We need a levelling foot under the outer post of a cable manager that is otherwise bolted to a rack. One goes under each of the two managers, 4,000 a year.

The post is a folded channel with 2.5 mm corner radii, 59 mm between its flanges inside on the right manager and 125 mm on the left. Its lower end is 60 mm above the floor. Two 6.6 mm holes in its web, for M6 bolts, are 92 mm above the floor and 28 mm apart; their middle lies 33.5 mm from the front flange's inside on both, and so 25.5 mm from the rear one's on the right manager. The foot goes inside the channel and may spread under the manager, which is 142 mm wide.

The right manager overhangs to the front; the left has a further cable channel at the rear. One design should serve both. It carries 250 N and makes up 3 mm of floor error either way, indoors.

Floor error of 3 mm each way calls for slots: two of 6.6 mm with 6 mm of travel, for the M6 bolts. With 5 kN of clamp in each and a friction of 0.15, they hold 1.5 kN against the 250 N.

The tongue is 46 mm wide. With its middle 25.5 mm from the flange, its edge lies just where the corner radius begins, so it beds flat on the web.

Below the post the plate widens to 150 mm, reaching 100 mm to one side of the bolts' middle and 50 to the other. Turned round, the same foot puts its long end to the front on the right and to the rear on the left. This wide part is at most 55 mm high, so raising the foot by 3 mm still leaves 2 mm under the post. A sole 26 mm wide is bent inward under the manager.

It is 3 mm S235, laser-cut with one brake bend, tumbled to take off the edges and powder-coated.

The part in CadQuery (millimetres):

```python
"""Foot. The tongue stands at y = 0, inside the outer post; the sole points to -x."""

import cadquery as cq

M6_HOLE = 6.6
PLATE_T = 3
FOOT_L, FOOT_W, FOOT_H, FOOT_TOE, FOOT_SHIFT = 150, 26, 55, 16, 25
TONGUE_W = 46
TONGUE_H = 108
FOOT_BOLT_Z = 92
FOOT_BOLT_PITCH = 28
FOOT_LEVEL = 6

toe, heel, edge = FOOT_SHIFT - FOOT_L / 2, FOOT_SHIFT + FOOT_L / 2, TONGUE_W / 2

# Bent strip; the inside radius is PLATE_T
strip = (
    cq.Workplane("XZ", origin=(0, toe, 0))
    .polyline([
        (-FOOT_W, 0), (0, 0), (0, TONGUE_H),
        (-PLATE_T, TONGUE_H), (-PLATE_T, PLATE_T), (-FOOT_W, PLATE_T),
    ])
    .close()
    .extrude(-FOOT_L)
    .edges(cq.selectors.NearestToPointSelector((0, FOOT_SHIFT, 0)))
    .fillet(2 * PLATE_T)
    .edges(cq.selectors.NearestToPointSelector((-PLATE_T, FOOT_SHIFT, PLATE_T)))
    .fillet(PLATE_T)
)

# Side outline, rounded everywhere but at the floor
outline = (
    cq.Workplane("YZ")
    .polyline([
        (toe, 0), (heel, 0), (heel, FOOT_H), (edge, FOOT_H),
        (edge, TONGUE_H), (-edge, TONGUE_H), (-edge, FOOT_H), (toe, FOOT_TOE),
    ])
    .close()
    .extrude(-FOOT_W)
    .edges("|X")
    .filter(lambda e: e.Center().z > PLATE_T)
    .fillet(4)
)

# Upright slots for levelling
slots = (
    cq.Workplane("YZ", origin=(0, 0, FOOT_BOLT_Z))
    .rarray(FOOT_BOLT_PITCH, 1, 2, 1)
    .slot2D(FOOT_LEVEL + M6_HOLE, M6_HOLE, 90)
    .extrude(-FOOT_W)
)

result = strip.intersect(outline).cut(slots)
```
